At the top of a pool cleaner two water tubes join into one outlet with a swivel. Heights are from the tubes' entry, along their common middle line.
- Two PVC tubes, 36 mm outside, 33 mm bore, 50 mm between centres, entering 25 mm and solvent-cemented there.
- A soft bumper with two 40.1 mm holes grips round both entries, between 4.5 and 31 mm.
- A float housing closes round the piece: a waist 38.8 mm wide round both tube lines from 31 mm, and a 46.4 mm hole at the top, whose inner edge must be carried at 122.5 mm.
- A union nut, 52 mm bore with a 4 mm pitch right-hand thread, its mouth at 129 mm. The mouth has 36 flutes, 0.55 mm deep from 26.2 mm radius, to be used against loosening.
- A bearing ring sits at 150.5 mm; its skirt is 44.8 mm across and 3 mm deep.
- 60 N pull, 0.3 bar suction, chlorine. 30,000 a year.

Two bores that merge are awkward to mould, so the passages are shaped by how their cores come out. The branches start at 33 mm and shrink as they lean inward, each section lying within the one below; one straight slide draws both. The common bore widens toward the outlet and is drawn the other way. The two overlap in the middle and leave no wall between.

The material is ASA, for chlorine and sun. Branch walls are 2.7 mm, which fits the 38.8 mm waist.

The 41 mm sockets have beads 0.8 mm high at their mouths, behind which the bumper grips, and a web ties them together. A flange of 50 mm diameter, its top at 122.5 mm, carries the float housing.

The outlet's neck is 50 mm outside and 45 mm inside, which centres the ring with 0.1 mm a side. Three turns of thread, 0.8 mm high, are moulded on it by the two halves. At its root two pawls reach 0.35 mm into the nut's flutes.

CAD program (CadQuery, mm):

```python
"""Manifold. Z runs up from the tubes' entry. Sizes in u are heights with 539 mm added, except MOUTH_BEAD_U, which is a plain height; those in v run from the middle line toward a tube, along Y."""

from math import radians, tan
import cadquery as cq

TUBE_D, TUBE_V = 36, 25
MANIFOLD_MOUTH_U = 539
SOCKET_R = 20.5
SOCKET_DEPTH, CEMENT_GAP = 25, 0.05
WALL = 2.5
MOUTH_BEAD, MOUTH_BEAD_U, COLLAR_U = 0.8, 4.3, 543.5
COLLAR_FINS = 3
COLLAR_FIN_T = 6.5
COLLAR_PITCH = 10
COLLAR_WALL = 3.4
COLLAR_H = (COLLAR_FINS - 1) * COLLAR_PITCH + COLLAR_FIN_T
LEG = [(564, TUBE_V, 16.5), (582, 24.7, 15.9), (640, 14.5, 5)]  # u, v and radius of each branch's bore
TRUNK = [(571, 6), (596, 19), (664, 20.2)]  # u and radius of the common bore
BALL_SEAT_R, BALL_SEAT_U, BALL_SEAT_T = 25, 661.5, 1.6  # the flange that the float housing hangs on
SHOULDER_U = COLLAR_U + COLLAR_H - 1
NUT_U = 668
NECK_D, NECK_TOP_U = 50, 689.5
THREAD_U, THREAD_PITCH, THREAD_TURNS, THREAD_H, THREAD_CREST, THREAD_FLANK, THREAD_PLAY = 675, 4, 3, 0.8, 0.9, 35, 0.2
FLUTE_H = 3.8
PAWL_R = 1.3
PAWL_BITE = 0.35


def slope(angle):
    return tan(radians(angle))


def turned(profile):
    """A ring or plug about Z, from (radius, height) points."""
    return cq.Workplane("XZ").polyline(profile).close().revolve(360, (0, 0, 0), (0, 1, 0))


def socket_bore():
    """The cement socket of a tube, from its mouth at 0 down to its shoulder."""
    r = TUBE_D / 2 + CEMENT_GAP
    mouth = r + SOCKET_DEPTH * slope(0.5)
    return [(mouth + 0.5, 0), (mouth, -0.8), (r, -SOCKET_DEPTH)]


def thread(root, start):
    """A moulded ridge that winds right-handed from +Y."""
    sunk = 0.6
    half = THREAD_CREST / 2 + (THREAD_H + sunk) * slope(THREAD_FLANK)
    foot, crest = root - sunk, root + THREAD_H
    path = cq.Wire.makeHelix(THREAD_PITCH, THREAD_PITCH / 2, root)
    turn = (
        cq.Workplane("XZ")
        .polyline([(foot, -half), (crest - 0.05, -THREAD_CREST / 2 - 0.05 * slope(THREAD_FLANK)), (crest, THREAD_CREST / 2), (foot, half)])
        .close()
        .sweep(path, isFrenet=True)
    )
    turns = [
        turn.rotate((0, 0, 0), (0, 0, 1), 90 + 180 * k).translate((0, 0, start + k * THREAD_PITCH / 2)).val()
        for k in range(2 * THREAD_TURNS)
    ]
    return cq.Workplane("XY").newObject(turns)


def branch(wall):
    """The two branches of the manifold, which lean in to the common bore."""
    sections = [
        cq.Workplane(cq.Plane((0, v, u - MANIFOLD_MOUTH_U), (0, 1, 0), (0, 0, 1))).circle(r + wall).val()
        for u, v, r in LEG
    ]
    leg = cq.Workplane(obj=cq.Solid.makeLoft(sections, True))
    return [leg, leg.rotate((0, 0, 0), (0, 0, 1), 180)]


def manifold_branches():
    bore = turned([(0, 0), *[(r, -u) for r, u in socket_bore()], (0, SOCKET_DEPTH)])
    return [bore.translate((0, v, 0)).union(leg) for v, leg in zip((TUBE_V, -TUBE_V), branch(0))]


def manifold_trunk():
    top, r = NECK_TOP_U, NECK_D / 2 - WALL
    return turned([(r, u - MANIFOLD_MOUTH_U) for u, r in [(TRUNK[0][0], 0), *TRUNK, (NUT_U + 3, r - 0.3), (top, r), (top, 0)]])


NUT_BORE_R = NECK_D / 2 + THREAD_H + THREAD_PLAY
NUT_MOUTH_R = NUT_BORE_R + 0.2


def pawl():
    """A rib at the neck's root. Two of them click through the flutes in the nut's mouth in its last turn, and keep it from working loose."""
    crest, low, high = NUT_MOUTH_R + PAWL_BITE, NUT_U + 0.4 - MANIFOLD_MOUTH_U, NUT_U + FLUTE_H - 0.2 - MANIFOLD_MOUTH_U
    return (
        cq.Workplane("XY", origin=(0, 0, low))
        .moveTo(NECK_D / 2 - 3, -PAWL_R - 0.3)
        .lineTo(crest - PAWL_R, -PAWL_R)
        .threePointArc((crest, 0), (crest - PAWL_R, PAWL_R))
        .lineTo(NECK_D / 2 - 3, PAWL_R + 0.3)
        .close()
        .extrude(high - low)
        .cut(turned([(crest + 1, high - 1.8), (crest + 1, high + 1), (crest - 1.8, high + 1)]))  # lead-in
    )


def manifold_outside():
    wall, at = WALL + 0.2, lambda rows: [(r, u - MANIFOLD_MOUTH_U) for u, r in rows]
    shoulder, r = SHOULDER_U - MANIFOLD_MOUTH_U, NECK_D / 2
    socket = turned([(0, 0), (SOCKET_R, 0), (SOCKET_R + MOUTH_BEAD, 1.5), (SOCKET_R + MOUTH_BEAD, MOUTH_BEAD_U), (SOCKET_R, MOUTH_BEAD_U + 0.15), (SOCKET_R, shoulder - 3), (SOCKET_R - 3, shoulder), (0, shoulder)])
    manifold = socket.translate((0, TUBE_V, 0)).union(socket.translate((0, -TUBE_V, 0)))
    for leg in branch(wall):
        manifold = manifold.union(leg)
    trunk = turned(at([(TRUNK[0][0] - wall, 0), (TRUNK[0][0] - wall + 0.3, TRUNK[0][1] + 1.5), (TRUNK[1][0] - 0.6, TRUNK[1][1] + wall), (NUT_U - 0.5, TRUNK[2][1] + wall), (NUT_U + 2, r), (NECK_TOP_U - 0.3, r), (NECK_TOP_U, r - 0.3), (NECK_TOP_U, 0)]))
    # web between the sockets
    web = cq.Workplane("XY", origin=(0, 0, COLLAR_U + COLLAR_WALL + 1 - MANIFOLD_MOUTH_U)).box(
        WALL, 2 * (TUBE_V - SOCKET_R) + 6, 30, centered=(True, True, False)
    )
    ball_seat = turned(at([(BALL_SEAT_U - BALL_SEAT_T - 0.2, 0), (BALL_SEAT_U - BALL_SEAT_T, BALL_SEAT_R), (BALL_SEAT_U, BALL_SEAT_R), (BALL_SEAT_U + 0.8, TRUNK[2][1] + WALL), (BALL_SEAT_U + 0.8, 0)]))
    rib = pawl()
    return (
        manifold.union(trunk)
        .union(web)
        .union(ball_seat)
        .union(thread(r, THREAD_U - MANIFOLD_MOUTH_U))
        .union(rib)
        .union(rib.mirror("YZ"))
    )


def make_manifold():
    manifold = manifold_outside()
    for bore in manifold_branches():
        manifold = manifold.cut(bore)
    return manifold.cut(manifold_trunk())


result = make_manifold()
```
